Design the ring that closes the front of a rotary table's housing and holds the spindle's shaft seal. Oil is behind it, and coolant with chips in front.

Measured from the housing's front face:
- The housing bore is 140 mm. Eight M5 threads, 10 mm deep, lie on a 151 mm circle.
- The spindle journal, 100 mm in diameter, turns at up to 50 rpm. Behind it a 110 mm collar ends 3 mm inside the face.
- The front bearing's turning ring ends 10 mm inside the face and must not be touched.
- A turning faceplate, 160 mm in diameter, begins 15 mm in front of the face.
- The seal is 100 × 120 × 12 mm and is pressed in from behind.

The ring carries no bearing load. The yearly need is 400.

The ring has to centre a seal on the spindle and stay out of the way of everything that turns. It is turned from C45, with the seal seat and the spigot concentric.

The spigot is 139.97 mm in diameter and 8 mm long, so it stops 2 mm short of the bearing's turning ring. It carries a groove 4 mm wide and 2.5 mm deep for a 3 mm O-ring, which is squeezed by 17%.

The flange is 164 mm across and 14 mm thick, which leaves 1 mm to the faceplate. The M5 heads must therefore be sunk, in counterbores 6 mm deep. A 16 mm screw then has 8 mm of thread in the housing.

The 120 mm seal seat is open to the rear and clears the 110 mm collar by 5 mm all round. At the front a lip 2 mm thick, with a 102 mm bore, stops the seal and shields it from chips.

The model, in CadQuery:

```python
"""Front ring.

z = 0 is the spigot's rear end and z points to the faceplate; the housing's front face is at z = 8.
FRONT and the names that end in _X are measured along the spindle from the housing's rear face.
"""

import cadquery as cq

CLEAR = {4: 4.5, 5: 5.5, 6: 6.6, 8: 9, 10: 11}  # ISO 273 clearance holes
COUNTERBORE = {5: 9.5, 8: 14, 10: 17.5}
SLIP = 0.03
EDGE = 0.5
GLAND_W = 4
GLAND_H = 2.5


def length(steps):
    return sum(long for _, long in steps)


FRONT = 137
FRONT_BEARING_OD, FRONT_BEARING_WIDTH = 140, 25
FRONT_SEAL_BORE, FRONT_SEAL_OD = 100, 120
FRONT_CUP_X = 102
COLLAR_X = FRONT_CUP_X + FRONT_BEARING_WIDTH
RING_D, RING_T = 164, 14
RING_X = COLLAR_X + 2
RING_OUT = [(FRONT_BEARING_OD - SLIP, FRONT - RING_X), (RING_D, RING_T)]
RING_IN = [(FRONT_SEAL_OD, length(RING_OUT) - 2), (FRONT_SEAL_BORE + 2, 2)]
RING_GROOVE_Z, RING_GROOVE_ROOT = 2, FRONT_BEARING_OD - 2 * GLAND_H
RING_SCREW, RING_SCREWS_D, RING_SINK = 5, 151, 6


def half_section():
    """The (radius, z) outline that the ring is revolved from, with its edges broken."""
    (spigot_d, spigot_h), (flange_d, _) = RING_OUT
    (seat_d, seat_h), (lip_d, _) = RING_IN
    spigot, flange, seat, lip = spigot_d / 2, flange_d / 2, seat_d / 2, lip_d / 2
    root, top = RING_GROOVE_ROOT / 2, length(RING_OUT)
    return [
        (spigot - EDGE, 0),
        (spigot, EDGE),
        (spigot, RING_GROOVE_Z),
        (root, RING_GROOVE_Z),
        (root, RING_GROOVE_Z + GLAND_W),
        (spigot, RING_GROOVE_Z + GLAND_W),
        (spigot, spigot_h),
        (flange - EDGE, spigot_h),
        (flange, spigot_h + EDGE),
        (flange, top - EDGE),
        (flange - EDGE, top),
        (lip + EDGE, top),
        (lip, top - EDGE),
        (lip, seat_h + EDGE),
        (lip + EDGE, seat_h),
        (seat, seat_h),
        (seat, EDGE),
        (seat + EDGE, 0),
    ]


ring = (
    cq.Workplane("XZ")
    .polyline(half_section())
    .close()
    .revolve(360, (0, 0, 0), (0, 1, 0))
    .faces(">Z")
    .workplane(origin=(0, 0, 0))
    .polarArray(RING_SCREWS_D / 2, 22.5, 360, 8)
    .cboreHole(CLEAR[RING_SCREW], COUNTERBORE[RING_SCREW], RING_SINK)
)

result = ring
```
